A gearbox is filled and inspected through a round opening on top, and this part closes it. It also carries two fittings.

From the opening's centre: the hole is 80 mm across in a machined boss of 130 mm. Two M8 x 25 screws enter the boss at 53 mm to each side, in threads 20 mm deep. On the line square to the screws, a speed sensor, M18 x 1.5, sits 25 mm toward the rotor, above a gear wheel whose teeth reach from 88 mm on that side to 22 mm on the other. A breather, M20 x 1.5, sits 25 mm the other way. Both have 12 mm of thread and hexagons up to 27 mm across flats.

Oil at 80 °C splashes from below without pressure. Liquid sealant closes the joint, without a gasket. The sensor must not shake, as it works 1.5 mm from the teeth. Fitters take the part off once a year. Make 12 a year.

The two fittings set the thickness. Each has 12 mm of thread, so a plain 12 mm plate uses all of it and needs no welded bosses. That is also stiff enough to hold the sensor steady over an 80 mm opening.

I cut a 130 mm disc from S355 by laser, then drill and tap it, and paint it with its underside and threads masked. The outline matches the boss and leaves a sealing band 25 mm wide round the opening.

The ports lie 25 mm either side of the centre. The outer edge of the larger one is at 35 mm, inside the opening's 40 mm radius, so both fittings pass the boss. At 50 mm apart, their hexagons leave about 19 mm for a spanner.

Two 9 mm holes at ±53 mm take the M8 screws, which reach 13 mm into the boss. With no pressure below, two are enough, and they are quick to undo.

The two screws also let the lid go on turned by half a turn. The sensor's middle then lies 3 mm past the end of the teeth, and it can lose count. So I engrave an arrow into the top, between the sensor's port and the edge, in the same clamping as the ports. It is 15 mm long, points outward and stays clear of the sensor's hexagon. At 0.5 mm deep, it still shows under the paint. Fit the lid with the arrow toward the rotor.

The part in build123d (millimetres):

```python
"""Inspection lid. Tapped for the breather and the speed sensor. z = 0 lies on the boss, and the rotor is toward -y."""

import math
from build123d import *

CLEAR = {6: 6.6, 8: 9, 10: 11, 12: 13.5, 16: 18, 20: 22, 24: 28}
INSPECTION_D = 130
INSPECTION_T = 12
INSPECTION_SCREWS = (106, 20)
SENSOR_D = 18
TOP_PORTS_Z = 25
ARROW, ARROW_DEPTH = ((0, -59), (6, -51), (2, -51), (2, -44), (-2, -44), (-2, -51), (-6, -51)), 0.5  # points to the rotor, as the lid also fits when turned by half a turn
UP = (Align.CENTER, Align.CENTER, Align.MIN)


def polar(r, degrees):
    return r * math.cos(math.radians(degrees)), r * math.sin(math.radians(degrees))


def circle_of(d, count, start=0):
    return [polar(d / 2, start + 360 * k / count) for k in range(count)]


def boss(points, d, span, plane=Plane.XY, mode=Mode.ADD):
    """Cylinders at points of a plane, between two heights over it."""
    with Locations(*[plane.location * Pos(x, y, min(span)) for x, y in points]):
        Cylinder(d / 2, abs(span[1] - span[0]), align=UP, mode=mode)


def drill(points, d, span, plane=Plane.XY):
    boss(points, d, span, plane, Mode.SUBTRACT)


INSPECTION_POINTS = circle_of(INSPECTION_SCREWS[0], 2)
PLUG_D = 20  # M20 x 1.5 for the breather

with BuildPart() as lid:
    Cylinder(INSPECTION_D / 2, INSPECTION_T, align=UP)
    for points, d in (([(0, TOP_PORTS_Z)], PLUG_D), ([(0, -TOP_PORTS_Z)], SENSOR_D), (INSPECTION_POINTS, CLEAR[8])):
        drill(points, d, (0, INSPECTION_T))
    with BuildSketch(Plane.XY.offset(INSPECTION_T)):
        Polygon(*ARROW, align=None)
    extrude(amount=-ARROW_DEPTH, mode=Mode.SUBTRACT)

result = lid.part
```
